A toy clockwork needs something that rocks against its last wheel and slows it down. Datum: the rocking axis, at the wheel's mid-plane; angles anticlockwise, with the wheel's centre at 270 degrees; mm.

- Star wheel: ten teeth, 9.3 diameter, 0.6 thick, centre 10 away. It brings up to 3.6 N mm and should turn at about 408 rpm.
- Each tooth must push the piece one way and then the other, up to 6.5 degrees each way.
- Spindle: 1.6, knurled, with a collar 0.75 above the mid-plane. Both wheel and spindle float 0.2 endwise.
- Clearances over the whole swing: a flat wall 4.3 from the axis, facing it from 150 degrees; a 6 mm bush 14.2 away at 344 degrees; a 2 mm shaft 16.3 away at 298 degrees; a gear 1.9 below the mid-plane.
- Lightly oiled; 20,000 a year.

Ten teeth at 408 rpm make 68 double swings a second, and against the wheel's torque only inertia sets that pace. So the piece is an anchor and a weight in one, blanked from 1.5 mm DC01 steel after its hole is pierced.

The anchor's two tips span three and a half teeth, so one is pushed while the other is between teeth. They reach about 0.36 mm inside the wheel's tip circle, and the arch between them clears it by about 0.7 mm at rest.

The bob is a disc of 9.5 mm, set 9.5 mm from the axis. It weighs 0.83 g and gives about 0.83 × (9.5² + 4.75²/2) = 84 g mm². It leans to 48 degrees, which keeps it 0.46 mm off the wall at full swing. The actual pace is to be tested, with the bob as the size to adjust.

Against the collar, the 1.5 mm thickness overlaps the wheel by 0.45 mm on each face, more than the float. The 1.59 mm hole presses onto the knurl.

The model, in OpenSCAD:

```openscad
// Pallet. An anchor over three and a half teeth, with a bob whose inertia sets the pace; the escape wheel lies toward -y. z = 0 is the lower face, 0.75 below the wheel's mid-plane.

$fn = 96;

steel_grip = 0.01;
spindle_d = 1.6;
star_teeth = 10;
star_d = 9.4;
pallet_reach = 10;
pallet_t = 1.5;
pallet_bite = 0.45;
arch_gap = 0.7;
arch_w = 1.8;
pallet_eye_r = 2.4;
bob_d = 9.5;
bob_at = 9.5;
bob_lean = 42;

function polar(r, angle) = r * [cos(angle), sin(angle)];
function turned(p, angle) = polar(p.x, angle) + polar(p.y, angle + 90);
function unit(v) = v / norm(v);
function reversed(list) = [for (i = [len(list) - 1 : -1 : 0]) list[i]];

// The arc of radius r that rounds corner p between its neighbours.
function corner_arc(before, p, after, r) =
    let (
        a = unit(before - p),
        b = unit(after - p),
        half_angle = acos(a * b) / 2,
        centre = p + unit(a + b) * r / sin(half_angle),
        start = p + a * r / tan(half_angle) - centre,
        start_angle = atan2(start.y, start.x),
        sweep = sign(cross(-a, b)) * (180 - 2 * half_angle),
        steps = ceil($fn * abs(sweep) / 360)
    )
    [for (i = [0 : steps]) centre + polar(r, start_angle + sweep * i / steps)];

// A polygon with a radius at each corner; 0 leaves it sharp.
module rounded(points, radii) {
    n = len(points);
    polygon([
        for (i = [0 : n - 1])
            each radii[i] > 0
                ? corner_arc(points[(i + n - 1) % n], points[i], points[(i + 1) % n], radii[i])
                : [points[i]]
    ]);
}

half_span = 3.5 * 180 / star_teeth;
tip_r = star_d / 2 - pallet_bite;
arch_r = star_d / 2 + arch_gap;
wedge = arch_r - tip_r;
corners = [[wedge, wedge], [0, 0], [wedge, -wedge], [wedge + arch_w, -wedge]];
half = [
    polar(arch_r + 0.3, 90 - half_span / 3) - [0, pallet_reach],
    for (c = corners) turned([tip_r + c.x, c.y], 90 - half_span) - [0, pallet_reach],
    [pallet_eye_r, pallet_eye_r]
];
radii = [2, 0.5, 0.1, 0.5, 0.8, 2];

module pallet() {
    linear_extrude(pallet_t)
        difference() {
            union() {
                rounded(
                    concat(half, [for (p = reversed(half)) [-p.x, p.y]]),
                    concat(radii, reversed(radii))
                );
                rotate(-bob_lean) {
                    translate([-3 / 2, 0]) square([3, bob_at]);
                    translate([0, bob_at]) circle(d = bob_d);
                }
            }
            circle(d = spindle_d - steel_grip);
        }
}

pallet();
```
